- Brings the cable into a small electric cylinder and houses its connection board. The user may refit it with the cable leaving in any of four directions.
- Datum: middle of the flat seat on the cylinder's flank, distances outward. The seat has four M2 threads on 22.5 x 22.5 round a 22 x 22 opening.
- Room: the seat is sunk 0.5 into the flank and is 27.2 high; 20 outward.
- Board: 22.4 x 20.8 x 1.6, outer face 11 out. Two M2 screws, 9 apart, hold it 8.4 from the middle; they reach 2.4 past it. Status lights and other parts on that face need 3 clear.
- The cable's moulded sleeve has its axis 7 out. Its neck is 8 wide and 2 long, between the outer boot and an 11 wide inner flange.
- A round light window, 2.35 across, goes in the centre of the outer face.
- IP40; cable tugged by hand. Yearly need: 1,500.

Four exits need a square box on a square screw pattern: 27 x 27 mm, standing out 15.5 mm. It is milled from 6061 and anodised; a casting or moulding tool would be a large outlay for 1,500 a year.

The hollow is 23 x 23 mm with 2 mm walls and 6 mm corner radii, which leave metal round the screws. At 11 mm deep it stops on two ledges, where the board lies. Between them it goes 3 mm deeper for the lights and other parts. The wider ledge takes the board's screws in blind threads, which do not break through the outer face. That face is 1.5 mm thick at the window's 2.5 mm hole.

The sleeve drops into an 8 mm slot that is open toward the seat. Its flange behind the 2 mm wall takes the pull, and the cylinder's flank closes the slot. The screw heads sit in open notches at the corners.

The part in CadQuery (millimetres):

```python
"""Cable box."""

import cadquery as cq


def pair(x, y):
    """Two places, x apart, at height y."""
    return [(-x / 2, y), (x / 2, y)]


def corner_notch(at, r, corner, lip, depth):
    """An open pocket of radius r round a screw head at a corner, with chamfered lips."""
    x, y, (w, h) = at[0] - r, at[1] - r, corner
    points = [
        (x - 2 * lip, h + r),
        (x - 2 * lip, h + lip),
        (x, h - lip),
        (x, y),
        (w - lip, y),
        (w + lip, y - 2 * lip),
        (w + r, y - 2 * lip),
        (w + r, h + r),
    ]
    return (
        cq.Workplane("XY")
        .polyline(points)
        .close()
        .extrude(depth)
        .edges("|Z")
        .edges(cq.selectors.NearestToPointSelector((x, y, depth / 2)))
        .fillet(r)
    )


EDGE = 0.3
PITCH = {2: 0.4, 2.5: 0.45, 3: 0.5, 4: 0.7, 5: 0.8}
CLEAR = {2: 2.2, 2.5: 2.7, 3: 3.2, 4: 4.3, 5: 5.5}

BOX_W = 27
BOX_H = 15.5
BOX_CHAMFER = 1
BOX_SCREWS = 22.5
BOX_NOTCH_DEPTH = 2.5
BOX_WALL, BOX_DEPTH, BOX_RELIEF_DEPTH, BOX_ROOM_R = 2, 11, 3, 6
BOX_ROOM_W = BOX_W - 2 * BOX_WALL
BOX_RELIEF = (-10.3, 5.7)  # the board lies on the two ledges beside it
WINDOW_D = 2.5
LEDGE_SCREWS, CABLE_BOARD_THREAD = pair(9, 8.4), 3.1
CABLE_OUT = 7
NECK_W = 8


def core_depth(size, thread):
    return thread + 1.6 * PITCH[size]


def tapped(body, z, places, size, thread):
    """Cuts flat-bottomed tapped holes upward from height z."""
    face = cq.Workplane("XY", origin=(0, 0, z)).pushPoints(places)
    core = face.circle((size - PITCH[size]) / 2).extrude(core_depth(size, thread))
    return body.cut(face.circle(size / 2).extrude(thread)).cut(core)


box = (
    cq.Workplane("XY")
    .rect(BOX_W, BOX_W)
    .extrude(BOX_H)
    .edges("|Z")
    .chamfer(BOX_CHAMFER)
    .faces(">Z")
    .edges()
    .chamfer(EDGE)
)

notch = corner_notch(
    (BOX_SCREWS / 2, BOX_SCREWS / 2), 2.3, (BOX_W / 2, BOX_W / 2), 0.8, BOX_NOTCH_DEPTH
).translate((0, 0, BOX_H - BOX_NOTCH_DEPTH))
for angle in (0, 90, 180, 270):
    box = box.cut(notch.rotate((0, 0, 0), (0, 0, 1), angle))

screws = (
    cq.Workplane("XY")
    .rect(BOX_SCREWS, BOX_SCREWS, forConstruction=True)
    .vertices()
    .circle(CLEAR[2] / 2)
    .extrude(BOX_H)
)
window = cq.Workplane("XY").circle(WINDOW_D / 2).extrude(BOX_H)

room = (
    cq.Workplane("XY")
    .rect(BOX_ROOM_W, BOX_ROOM_W)
    .extrude(BOX_DEPTH)
    .edges("|Z")
    .fillet(BOX_ROOM_R)
)

low, high = BOX_RELIEF
relief = (
    cq.Workplane("XY")
    .center(0, (low + high) / 2)
    .rect(BOX_ROOM_W, high - low)
    .extrude(BOX_DEPTH + BOX_RELIEF_DEPTH)
    .edges("|Z and <Y")
    .fillet(BOX_ROOM_R)
    .edges("|Z and >Y")
    .fillet(3.5)
)

neck = (
    cq.Workplane("YZ", origin=(BOX_W / 2 - BOX_WALL, 0, 0))
    .moveTo(-NECK_W / 2, -1)
    .lineTo(NECK_W / 2, -1)
    .lineTo(NECK_W / 2, CABLE_OUT + NECK_W / 2)
    .lineTo(-NECK_W / 2, CABLE_OUT + NECK_W / 2)
    .close()
    .extrude(BOX_WALL)
    .edges("|X and >Z")
    .fillet(3.5)
)

box = box.cut(screws).cut(window).cut(room).cut(relief).cut(neck)
box = tapped(box, BOX_DEPTH, LEDGE_SCREWS, 2, CABLE_BOARD_THREAD)

result = box
```
